Design the short pipe that takes hot oil from a transformer's upper valve. It feeds two panels below it and a riser above it, and the radiator hangs from it.

All positions are from the valve's face:
- flange recess, 91 mm in diameter, floor at 10 mm;
- panel mouths underneath at 80 and 125 mm, each 20 mm wide inside, shaped for a diameter of 88.9 mm and reaching up to 15 mm below the axis;
- riser on top, axis at 92 mm, 88.9 mm outside and 78.9 mm inside, its saddle cut for the same diameter;
- a gusset 10 mm thick on top, between flange and riser;
- a closing disc, 78.5 mm in diameter and 3 mm thick, set 3 mm into the far end;
- another panel's face at 164 mm, which must stay clear.

Loads are 5.1 kN pull and 1.3 kNm bending at the riser. The oil reaches 105 °C and is tested at 2 bar. Make 1,000 a year.

Saddles and disc fit pipe of 88.9 × 5, so I saw 136 mm from that stock. It ends at 146 mm: 9.5 mm beyond the riser, for its weld, and 18 mm short of the next panel.

The riser feeds most of the radiator. Its hole is 76 mm, or 4,540 mm² against the bore's 4,890, and slightly smaller than the riser's own bore, so the saddle rests on metal all round. The hole ends 10 mm before the closing disc.

Each panel below gets a milled slot across the pipe, 10 wide and 18 deep with R3 corners. The slots lie partly under the large hole, which makes this the weakest section. About 37 mm of whole wall stays on each side between hole and slots. Even with the gusset, local stress is estimated at up to 330 MPa, so S355 is needed, and the margin is small enough to call for a load test.

The part in build123d (millimetres):

```python
"""Inlet pipe, along y with z up. The origin is on its axis at the first panel; the valve's face is y = -80."""

from itertools import pairwise
from build123d import *
from build123d import SkipClean

PITCH = 45
SHORT_PANELS, TALL_PANELS = 2, 34
PIPE_D, PIPE_WALL = 88.9, 5  # heavy wall, since the filled bank hangs on them
INLET_OVERHANG = 21
RISER_Y = 12  # set forward, to leave the torch 22 behind the riser's top end, where the next panel flares
RISER_HOLE = 76
PORT_W, PORT_DEPTH, PORT_R = 10, 18, 3
FLANGE_T = 18
FLANGE_Y = -80
RECESS = 8
PANELS = SHORT_PANELS + TALL_PANELS
PIPE_R = PIPE_D / 2
BORE_R = PIPE_R - PIPE_WALL
PANEL_Y = [i * PITCH for i in range(PANELS)]
SHORT_Y = PANEL_Y[:SHORT_PANELS]
PIPE_START = FLANGE_Y + FLANGE_T - RECESS
INLET_END = SHORT_Y[-1] + INLET_OVERHANG


def radial(y, angle):
    """Plane on the pipe's axis that faces outward, at an angle from +z."""
    return Plane(Location((0, y, 0), (0, angle, 0)))


start = PIPE_START
end = INLET_END
slots = SHORT_Y
holes = [(RISER_HOLE, RISER_Y, 0)]

with BuildPart() as pipe, SkipClean():
    for near, far in pairwise([start, *slots, end]):
        with BuildSketch(Plane.XZ.offset(-far)):
            Circle(PIPE_R)
            Circle(BORE_R, mode=Mode.SUBTRACT)
        extrude(amount=far - near, clean=False)
    with BuildSketch(Plane.YZ):
        with Locations([(y, -PIPE_R) for y in slots]):
            RectangleRounded(PORT_W, 2 * PORT_DEPTH, PORT_R)
    extrude(amount=PIPE_R, both=True, clean=False, mode=Mode.SUBTRACT)
    for diameter, y, angle in holes:
        with BuildSketch(radial(y, angle)):
            Circle(diameter / 2)
        extrude(amount=PIPE_D, clean=False, mode=Mode.SUBTRACT)

result = pipe.part
```
